A cable tunnel on a robot's turret ends right beside a motor, and its end needs closing. Seen from outside, datum is the tunnel's lower left corner, which rests on the turret's deck. The end is 100 wide and 60 high, an aluminium section with 5 mm walls and thicker corners.

Four motor leads, with their plugs fitted, come out through a bought split entry. Its clamping block covers x = 37 to 81, height 17 to 51, and its flange reaches up to 70. Two M4 screws hold the flange at x = 59, heights 13 and 64. This entry must come off with the motor in place. The motor leaves only 8 mm in front of the cap at x = 9, but 58 mm at x = 59. Keep out coolant mist. 1,500 a year.

The motor hides the left side, so I split the job. The cap goes on before the motor and stays there, and only the entry comes off later.

It is 3 mm DC01 sheet, laser-cut, tapped, tumbled and powder coated. Four M4 button screws hold it in the tunnel's thick corners. Their low heads fit in the 8 mm beside the motor.

A window of 42 x 32 mm passes the plugs. It is as large as the entry allows, since the clamping block covers it by 1 mm all round. The two screws for the entry go into threads in the cap itself, because nobody can hold a nut inside the tunnel. They sit at x = 59, where a key has 58 mm of room.

The upper one lies 4 mm above the tunnel's top. So the cap has a tongue there that rises to 71 mm and also backs the entry's flange. The lower edge stays 1 mm off the deck.

The cap laps the tunnel's side walls by only 3 mm, so it goes on with a film of flange sealant, which keeps the mist out of that joint.

The model, in build123d:

```python
"""Tunnel cap, seen from outside. The tunnel's lower left corner is at x = -42, y = 350; y runs up, and z runs outward from the tunnel's end."""

from collections import namedtuple
from functools import cache
from math import acos, atan2, cos, degrees, hypot, pi, radians, sin
from build123d import *

AXES = {"x": Vector(1, 0, 0), "y": Vector(0, 1, 0), "z": Vector(0, 0, 1)}
PITCH = {4: 0.7, 5: 0.8, 6: 1, 8: 1.25, 10: 1.5, 12: 1.75, 20: 2.5}
TAP_DRILL = {4: 3.3, 5: 4.2, 6: 5, 8: 6.8, 10: 8.5, 12: 10.2, 20: 17.5}
CLEARANCE = {4: 4.5, 5: 5.5, 6: 6.6, 8: 9, 10: 11, 12: 13.5, 20: 24}
Pocket = namedtuple("Pocket", "axis top floor discs rim mouth island flanks", defaults=(None, None, 0, False))
Drilling = namedtuple("Drilling", "at out d depth kind drilled")


def across(axis, at):
    return {"x": Plane.YZ.offset(at), "y": Plane.XZ.offset(-at), "z": Plane.XY.offset(at)}[axis]


def spot(axis, at, centre=(0, 0)):
    return across(axis, at).from_local_coords(tuple(centre))


def facing(axis, at, way=1, centre=(0, 0), turn=0):
    """The place of a round piece whose z runs along the axis, and whose x stands at turn from u toward v."""
    plane = across(axis, at)
    return Plane(spot(axis, at, centre), plane.x_dir * cos(radians(turn)) + plane.y_dir * sin(radians(turn)), AXES[axis] * way).location


def polar(radius, angle, centre=(0, 0)):
    return centre[0] + radius * cos(radians(angle)), centre[1] + radius * sin(radians(angle))


def ring(pcd, count, centre=(0, 0), turn=0):
    return [polar(pcd / 2, turn + (k + 0.5) * 360 / count, centre) for k in range(count)]


def grid(us, vs):
    return [(u, v) for u in us for v in vs]


def disc(d, centre=(0, 0)):
    return [(*centre, d / 2)]


def rounded(corners, radius=0):
    """The discs that round a polygon's corners; a corner's third number is a radius of its own."""
    discs = []
    for a, b, c in zip([corners[-1], *corners], corners, [*corners[1:], corners[0]]):
        arrive, leave = atan2(b[1] - a[1], b[0] - a[0]), atan2(c[1] - b[1], c[0] - b[0])
        bend = (leave - arrive + pi) % (2 * pi) - pi
        r = (b[2] if len(b) > 2 else radius) * (1 if bend > 0 else -1)
        discs.append((*polar(r / cos(bend / 2), degrees(arrive + bend / 2) + 90, b), r))
    return discs


def oblong(u0, u1, v0, v1, radius=0):
    return rounded([(u0, v0), (u1, v0), (u1, v1), (u0, v1)], radius)


def band(discs):
    """For each disc, the points where the band meets it, is half way round it, and leaves it."""
    normals = [degrees(atan2(b[1] - a[1], b[0] - a[0]) - acos((a[2] - b[2]) / hypot(b[0] - a[0], b[1] - a[1]))) for a, b in zip(discs, [*discs[1:], discs[0]])]
    arcs = []
    for (u, v, r), first, last in zip(discs, [normals[-1], *normals], normals):
        sweep = (last - first) % 360 - (360 if r < 0 else 0)
        arcs.append([polar(r, first + sweep * part, (u, v)) for part in (0, 0.5, 1)])
    return arcs


def seat(axis, top, floor, d, centre=(0, 0), cored=0, mouth=None, island=0):
    return Pocket(axis, top, floor, disc(d, centre), (d - cored) / 2 if cored else None, mouth, island)


def drilling(at, out, d, depth, kind="drill", drilled=None):
    return Drilling(Vector(at), Vector(out).normalized(), d, depth, kind, drilled or depth + (3 * PITCH[d] if kind == "tap" else 1 if kind == "ream" else 0))


def holes(axis, top, bottom, spots, d, kind="drill"):
    return [drilling(spot(axis, top, s), AXES[axis] * (top - bottom), d, abs(top - bottom), kind) for s in spots]


def hole_and_slot(axis, top, bottom, spots, d):
    """Takes two dowels of another piece: a reamed hole on the first, and on the second a slot as wide that points at it."""
    (u0, v0), (u1, v1) = spots
    ends = [(*polar(way * SLOT_PLAY, degrees(atan2(v1 - v0, u1 - u0)), spots[1]), d / 2) for way in (-1, 1)]
    return [*holes(axis, top, bottom, spots[:1], d, "ream"), Pocket(axis, top, bottom, ends, flanks=True)]


def mouth_of(hole, proud=0):
    return Plane(hole.at + hole.out * proud, z_dir=hole.out).location


class Bolts(namedtuple("Bolts", "axis head face spots size length")):
    """A set of screws: their heads bear at head, and their thread begins at face."""

    @property
    def way(self):
        return 1 if self.head > self.face else -1

    def clearances(self):
        return holes(self.axis, self.head, self.face - self.way, self.spots, CLEARANCE[self.size])

    def taps(self):
        return holes(self.axis, self.face, self.head - self.way * (self.length + 2 * PITCH[self.size]), self.spots, self.size, "tap")

    def places(self, frame):
        return [frame * facing(self.axis, self.head, self.way, s) for s in self.spots]


LEAD_IN = 0.5
TIGHT = 0.02
SLOT_PLAY = 1
PEDESTAL_HEIGHT = 600
SHOULDER = (150, 565)
ARM_LENGTH = 870
ARM_TOP = (0, ARM_LENGTH)
SHRINK = {12: 0.02, 18: 0.03, 20: 0.03, 30: 0.04, 55: 0.05, 60: 0.05}


def shrunk_on(shaft, under=0):
    """The bore of a hub for a seat that is so far under the shaft's size."""
    return round(shaft - under - SHRINK[shaft], 2)


IDLER_HUB = 60
LAY_HUB = 20
Spur = namedtuple("Spur", "module teeth start end bore key", defaults=(0, 0))
IDLER_WHEEL, LAY_WHEEL = Spur(2, 56, 0, 11, shrunk_on(IDLER_HUB, TIGHT), 6), Spur(2, 34, 0, 11, shrunk_on(LAY_HUB), 6)


def centre_distance(a, b):
    return a.module * (a.teeth + b.teeth) / 2


PLATE = 25
FACED_PLATE = 23
LEG = 80
FLOOR_PLATE = oblong(-440, 360, -400, 400, 30)
ANCHORS, ANCHOR_HOLE = [s for s in grid((-395, -40, 315), (-355, 0, 355)) if s != (-40, 0)], 26  # for the site's eight M20 anchors, without which the robot tips
TOP_PLATE = oblong(-330, 250, -314, 314, 15)
BASE_SEAT, PLATE_HOLD_DOWNS = Pocket("z", PLATE, FACED_PLATE, oblong(-345, 265, -279, 279, 12)), grid((-180, 100), (-298, 298))
LEG_XS, LEG_YS = (-280, 200), (-264, 264)
LEGS, LEG_LENGTH = grid(LEG_XS, LEG_YS), PEDESTAL_HEIGHT - PLATE - FACED_PLATE
PEDESTAL_WEB = 6
WEB_SLOTS = [oblong(u - 45, u + 45, 340, 500, 25) for u in (-125, 0, 125)]
WEB_DRAINS, HOLD_DOWN = grid((-150, 150), (16,)), 8  # with the floor plate's holes inside the legs, they also hold the plates while their edges are broken
SIDE_WEB, END_WEB = [oblong(-half, half, 0, LEG_LENGTH, 6) for half in ((far - near - LEG) / 2 for near, far in (LEG_XS, LEG_YS))]
ENTRY_FLANGE = 3
PIPE_GROMMET = (64, 56, 5)
HARNESS_BEND = 65
HARNESS_DROP = -2 * HARNESS_BEND
HARNESS_HOLES = [disc(PIPE_GROMMET[0], (x, 0)) for x in (HARNESS_DROP, 0)]
PEDESTAL_ENTRY_FIXING = grid((0,), (-39, 39))
FOOT_BOLTS = Bolts("z", -ENTRY_FLANGE, 0, PEDESTAL_ENTRY_FIXING, 4, 8)
DROP_BOLTS = FOOT_BOLTS._replace(head=FACED_PLATE + ENTRY_FLANGE, face=FACED_PLATE, spots=[(HARNESS_DROP + u, v) for u, v in PEDESTAL_ENTRY_FIXING])
FOOT_TOP = 28
BASE_BACK = -300
BASE_WINDOW = oblong(-125, 125, 45, 200, 15)
BASE_DOWELS = grid((0,), (-257, 257))
BASE_DOWEL = (12, 40)
BASE_BOLTS = Bolts("z", FOOT_TOP + 3, 0, grid((-194, 194), (-194, 194)), 20, 55)
SHEET, PANEL_SHEET, UNION_HOLE = 3, 4, 16.6
PANEL = oblong(-148, 148, 25, 216, 10)
GASKET, GASKET_GAP = 3, 2.4  # squeezed by a fifth on a milled face; between its screws the panel bows by less than 0.1
PANEL_BOLTS = Bolts("x", BASE_BACK - GASKET_GAP - PANEL_SHEET, BASE_BACK, grid(range(-138, 139, 69), (35, 208)) + grid((-138, 138), (93, 150)), 6, 16)
POWER_SOCKET, SIGNAL_SOCKET, BATTERY, AIR_INLET = (0, 122), (-54, 122), (78, 140), (78, 68)
Socket = namedtuple("Socket", "cutout fixing contacts")
POWER = Socket((35, 112), grid((-16, 16), (-65, 65)), [(4, grid((-9, 0, 9), (-30, -15, 0))), (2.5, grid((-9, -3, 3, 9), (13, 20, 27))), (1.6, grid((-9, -3, 3, 9), (37, 42, 47)))])
SIGNAL = Socket((35, 82), grid((-16, 16), (-51.5, 51.5)), [(1.6, grid((-9, -3, 3, 9), range(-27, 28, 6)))])
SOCKETS = {POWER_SOCKET: POWER, SIGNAL_SOCKET: SIGNAL}
BATTERY_CUTOUT, BATTERY_FIXING = (77, 77), grid((-45, 45), (-30, 30))
SOCKET_BOLTS = Bolts("x", PANEL_BOLTS.head - 4, PANEL_BOLTS.head, [(y + u, z + v) for (y, z), socket in SOCKETS.items() for u, v in socket.fixing]
                     + [(BATTERY[0] + u, BATTERY[1] + v) for u, v in BATTERY_FIXING], 4, 8)
STOP_PIVOT = drilling((198, 0, 278), AXES["x"], 25, 45, "ream")
SWING_THICK = 15
SWING, WING_TIP, WING_LAND = 69, (55, -68, 3), 17
SWING_HALF = [(55, -87), WING_TIP, polar(WING_LAND, 90 + SWING, WING_TIP), (23, -59, 8), (23, 23, 22)]
SWING_STOP, SWING_CUTS = rounded(SWING_HALF + [(-u, *rest) for u, *rest in SWING_HALF[::-1]], 5), holes("z", SWING_THICK, -1, [(0, 0)], STOP_PIVOT.d, "ream")
TUNNEL_START = -38
RISER_FACE = 262
RISER = [(*SHOULDER, 66), (2, 532, 24), (-94, 424, 24), (-72, 358, 24), (54, 358, 24)]
LID_BOLTS = Bolts("y", RISER_FACE + SHEET, RISER_FACE, [(188, 610), (201, 535), (122, 428), (62, 343), (-82, 344), (-110, 429), (-10, 544)], 6, 12)
TUNNEL_CAP, CAP_WINDOW = rounded([(-40, 351), (56, 351), (56, 409), (28, 421), (6, 421), (-40, 409)], 4), oblong(-4, 38, 368, 400, 4)
TUNNEL_CAP_BOLTS = Bolts("y", TUNNEL_START - SHEET, TUNNEL_START, grid((-33, 49), (360, 400)), 4, 12)
TUNNEL_ENTRY_BOLTS = Bolts("y", TUNNEL_CAP_BOLTS.head - ENTRY_FLANGE, TUNNEL_CAP_BOLTS.head, grid((17,), (363, 414)), 4, 8)
TOP_FACE = 226
LOW_FACE = 218
TOP_COVER, LOW_COVER = [(*ARM_TOP, 116), (0, 784, 44)], oblong(-60, 60, 136, 270, 12)
TOP_COVER_BOLTS = Bolts("y", TOP_FACE + SHEET, TOP_FACE, ring(215, 6, ARM_TOP), 6, 12)
LOW_COVER_BOLTS = Bolts("y", LOW_FACE + SHEET, LOW_FACE, grid((-50, 50), (146, 260)), 6, 12)
GEARBOX_SIDE = 122
BOX_FRONT = 92
BOX_END = -192
BOX_COVER = rounded([(-80, -85), (52, -85), (92, -57), (92, 57), (52, 85), (-80, 85)], 10)
FRONT_PLATE = oblong(-190, 42, -54, 54, 5)
FRONT_PLATE_BOLTS = Bolts("x", BOX_FRONT + PANEL_SHEET, BOX_FRONT, grid((-178, -74, 30), (-46, 46)), 6, 12)
BOX_COVER_BOLTS = Bolts("y", BOX_END - SHEET, BOX_END, [(86, -25), (86, 25), *grid((-50, 40), (-78, 78))], 5, 12)
TOOL_SOCKET, BLANK_CAP, AIR_OUTLETS = (-142, 0), (-42, 16), [(-2, -18), (-80, 0)]
TOOL_PLUG = Socket((34, 48), grid((-15, 15), (-31, 31)), [(2.5, grid((-8, 0, 8), range(-14, 15, 7)))])
OPTION_HOLES = holes("z", PANEL_SHEET, 1.8, [*ring(42, 4, BLANK_CAP), (-93, 20), (-93, -20)], 3)  # started for the sockets of options, and left blind
TOOL_SOCKET_BOLTS = Bolts("x", FRONT_PLATE_BOLTS.head + 4, FRONT_PLATE_BOLTS.head, [(TOOL_SOCKET[0] + u, v) for u, v in TOOL_PLUG.fixing], 4, 8)
VALVE_PLATE, VALVE_PLATE_THICK, VALVE_AT = rounded([(-74, 200), (170, 200), (170, 378), (20, 378), (-74, 285)], 10), 6, (100, 292)
VALVE_PLATE_BOLTS = Bolts("y", -GEARBOX_SIDE - VALVE_PLATE_THICK, -GEARBOX_SIDE, grid((-58,), (212, 252)), 8, 16)
VALVE_FIXING = grid((-50, 50), (-77, 77))
VALVE_BOLTS = Bolts("y", VALVE_PLATE_BOLTS.head - 4, VALVE_PLATE_BOLTS.head, [(VALVE_AT[0] + u, VALVE_AT[1] + v) for u, v in VALVE_FIXING], 4, 10)
BUNDLE_START, BUNDLE_GROMMET = (68, 332), (54, 46, VALVE_PLATE_THICK)  # the bundle leaves the back of the valve terminal
LAY = (centre_distance(IDLER_WHEEL, LAY_WHEEL), 0)
CASE_FACE = 94
SIDE_COVER = 15
SIDE_CASE = [(0, 0, 71), (*LAY, 53)]
SIDE_COVER_BOLTS = Bolts("y", CASE_FACE + SIDE_COVER, CASE_FACE, [polar(65, a) for a in (78, 145, 215, 282)] + [polar(47, a, LAY) for a in (-78, 0, 78)], 6, 30)
SIDE_PINS = [polar(65, a) for a in (110, 250)]  # they place the cover; its seven screws hold 700 N m at a friction of 0.1
SIDE_PORT = drilling((55, -32, SIDE_COVER), AXES["z"], 6, SIDE_COVER + 2, "tap")  # grease
CROSS_SHAFT, CROSS_PILOT = 50, 3
CROSS_BOLTS, CROSS_PINS, CROSS_PIN = Bolts("z", SIDE_COVER, CROSS_PILOT, ring(32, 4), 10, 30), ring(36, 4, turn=45), (8, 24)
SIDE_COVER_CUTS = [*holes("z", SIDE_COVER, -1, SIDE_COVER_BOLTS.spots, CLEARANCE[6]), *hole_and_slot("z", 0, 9, SIDE_PINS, 6), seat("z", 0, CROSS_PILOT, CROSS_SHAFT, mouth=0),
                   *CROSS_BOLTS.clearances(), *holes("z", SIDE_COVER, CROSS_PILOT - 1, CROSS_PINS, CROSS_PIN[0], "ream"), SIDE_PORT]
ADAPTER = (104, 120)
GRIPPER_END = 160
GRIPPER_CHEEK = 8
CHEEK_PLATE = oblong(-ADAPTER[0] / 2, ADAPTER[0] / 2, 0, GRIPPER_END, 4)
CHEEK_BOLTS = [Bolts("y", way * (ADAPTER[1] / 2 + GRIPPER_CHEEK), way * ADAPTER[1] / 2, grid((-42, 42), (8, 84, 150)), 6, 20) for way in (-1, 1)]
BRACKET_THICK, TAB_HALF, TOOL_CLAMP = 6, 14, (80, 50)
BRACKET_TAB = [(TOOL_CLAMP[0] + u * TAB_HALF, TOOL_CLAMP[1] + v * TAB_HALF) for u, v in ((1, -1), (1, 1), (-1, 1), (-1, -1))]
BRACKET = rounded([(-ADAPTER[0] / 2, -4), (70, -4), *BRACKET_TAB, (ADAPTER[0] / 2, 22), (-ADAPTER[0] / 2, 22)], 4)
BRACKET_BOLTS = CHEEK_BOLTS[0]._replace(head=CHEEK_BOLTS[0].head - BRACKET_THICK, spots=CHEEK_BOLTS[0].spots[::3], length=25)


def outline(discs):
    if len(discs) == 1:
        return Face(Wire.make_circle(discs[0][2], Plane((*discs[0][:2], 0))))
    arcs, edges = band(discs), []
    for (_, _, r), arc, following in zip(discs, arcs, [*arcs[1:], arcs[0]]):
        edges += [Edge.make_three_point_arc(*arc)] if r else []
        edges.append(Edge.make_line(arc[2], following[0]))
    return Face(Wire(edges))


def prism(discs, axis, start, end, mode=Mode.ADD):
    extrude(across(axis, start) * outline(discs), abs(end - start), dir=AXES[axis] * (1 if end > start else -1), mode=mode)


def turned(section, axis="z", centre=(0, 0), mode=Mode.ADD):
    """A body of revolution from its half section (radius, place along the axis)."""
    origin, outward = spot(axis, 0, centre), across(axis, 0).x_dir
    revolve(Plane(origin, outward, outward.cross(AXES[axis])) * outline(rounded(section)), Axis(origin, AXES[axis]), mode=mode)


@cache
def drill_shape(d, depth, kind, drilled):
    core = (TAP_DRILL[d] if kind == "tap" else d) / 2
    with BuildPart() as shape:
        turned([(0, -drilled - 0.6 * core), (core, -drilled), *([(core, -depth), (d / 2, -depth)] if kind == "tap" else []), (d / 2, 1.5), (0, 1.5)])
    return shape.part


def machine(cuts):
    for cut in (c for c in cuts if isinstance(c, Pocket)):
        way = 1 if cut.top > cut.floor else -1
        top, (u, v, r), inner = cut.top + 0.2 * way, cut.discs[0], cut.island / 2
        if cut.island:
            turned([(inner, cut.floor), (r, cut.floor), (r, top), (inner - LEAD_IN - 0.2, top), (inner, cut.mouth - way * LEAD_IN)], cut.axis, (u, v), Mode.SUBTRACT)
        elif cut.mouth is not None:
            turned([(0, cut.floor), (r, cut.floor), (r, cut.mouth - way * LEAD_IN), (r + LEAD_IN + 0.2, top), (0, top)], cut.axis, (u, v), Mode.SUBTRACT)
        else:
            prism(cut.discs, cut.axis, cut.floor, top, Mode.SUBTRACT)
    if drills := [mouth_of(c) * drill_shape(*c[2:]) for c in cuts if isinstance(c, Drilling)]:
        add(drills, mode=Mode.SUBTRACT)


def flat_piece(discs, thickness, openings=(), cuts=()):
    with BuildPart() as plate:
        prism(discs, "z", 0, thickness)
        for opening in openings:
            prism(opening, "z", 0, thickness, Mode.SUBTRACT)
        machine(cuts)
    return plate.part


def screw_holes(bolts):
    return [disc(CLEARANCE[bolts.size], s) for s in bolts.spots]


def centred(size, centre=(0, 0), radius=2):
    return oblong(centre[0] - size[0] / 2, centre[0] + size[0] / 2, centre[1] - size[1] / 2, centre[1] + size[1] / 2, radius)


def tapped_through(thickness, spots, size):
    return holes("z", thickness, -2.5 * PITCH[size], spots, size, "tap")


FLATS = {
    "floor_plate": (FLOOR_PLATE, PLATE, [disc(ANCHOR_HOLE, s) for s in ANCHORS], holes("z", PLATE, -1, LEGS, HOLD_DOWN)),
    "top_plate": (TOP_PLATE, PLATE, HARNESS_HOLES, [*holes("z", PLATE, -1, PLATE_HOLD_DOWNS, HOLD_DOWN), BASE_SEAT, *tapped_through(FACED_PLATE, BASE_BOLTS.spots, 20),
                                                    *holes("z", FACED_PLATE, -1, BASE_DOWELS, BASE_DOWEL[0], "ream"), *DROP_BOLTS.taps()]),
    "side_web": (SIDE_WEB, PEDESTAL_WEB, [*WEB_SLOTS, *[disc(HOLD_DOWN, s) for s in WEB_DRAINS]], []),
    "end_web": (END_WEB, PEDESTAL_WEB, [*WEB_SLOTS, *[disc(HOLD_DOWN, s) for s in WEB_DRAINS]], []),
    "panel_gasket": (PANEL, GASKET, [BASE_WINDOW, *screw_holes(PANEL_BOLTS)], []),
    "bundle_bracket": (BRACKET, BRACKET_THICK, screw_holes(BRACKET_BOLTS), tapped_through(BRACKET_THICK, [TOOL_CLAMP], 8)),
    "connector_panel": (PANEL, PANEL_SHEET, [*screw_holes(PANEL_BOLTS), *[centred(socket.cutout, s) for s, socket in SOCKETS.items()], centred(BATTERY_CUTOUT, BATTERY), disc(UNION_HOLE, AIR_INLET)],
                        tapped_through(PANEL_SHEET, SOCKET_BOLTS.spots, 4)),
    "swing_stop": (SWING_STOP, SWING_THICK, [], SWING_CUTS),
    "tunnel_cap": (TUNNEL_CAP, SHEET, [CAP_WINDOW, *screw_holes(TUNNEL_CAP_BOLTS)], tapped_through(SHEET, TUNNEL_ENTRY_BOLTS.spots, 4)),
    "riser_lid": (RISER, SHEET, screw_holes(LID_BOLTS), []),
    "upper_arm_cover": (TOP_COVER, SHEET, screw_holes(TOP_COVER_BOLTS), []),
    "lower_arm_cover": (LOW_COVER, SHEET, screw_holes(LOW_COVER_BOLTS), []),
    "elbow_cover": (BOX_COVER, SHEET, screw_holes(BOX_COVER_BOLTS), []),
    "outlet_plate": (FRONT_PLATE, PANEL_SHEET, [*screw_holes(FRONT_PLATE_BOLTS), centred(TOOL_PLUG.cutout, TOOL_SOCKET), disc(24, BLANK_CAP), *[disc(UNION_HOLE, s) for s in AIR_OUTLETS]],
                     tapped_through(PANEL_SHEET, TOOL_SOCKET_BOLTS.spots, 4) + OPTION_HOLES),
    "valve_plate": (VALVE_PLATE, VALVE_PLATE_THICK, [*screw_holes(VALVE_PLATE_BOLTS), disc(BUNDLE_GROMMET[0], BUNDLE_START)], tapped_through(VALVE_PLATE_THICK, VALVE_BOLTS.spots, 4)),
    "side_cover": (SIDE_CASE, SIDE_COVER, [], SIDE_COVER_CUTS),
    "gripper_cheek": (CHEEK_PLATE, GRIPPER_CHEEK, [], holes("z", GRIPPER_CHEEK, -1, CHEEK_BOLTS[0].spots, CLEARANCE[6]))}

result = flat_piece(*FLATS['tunnel_cap'])
```
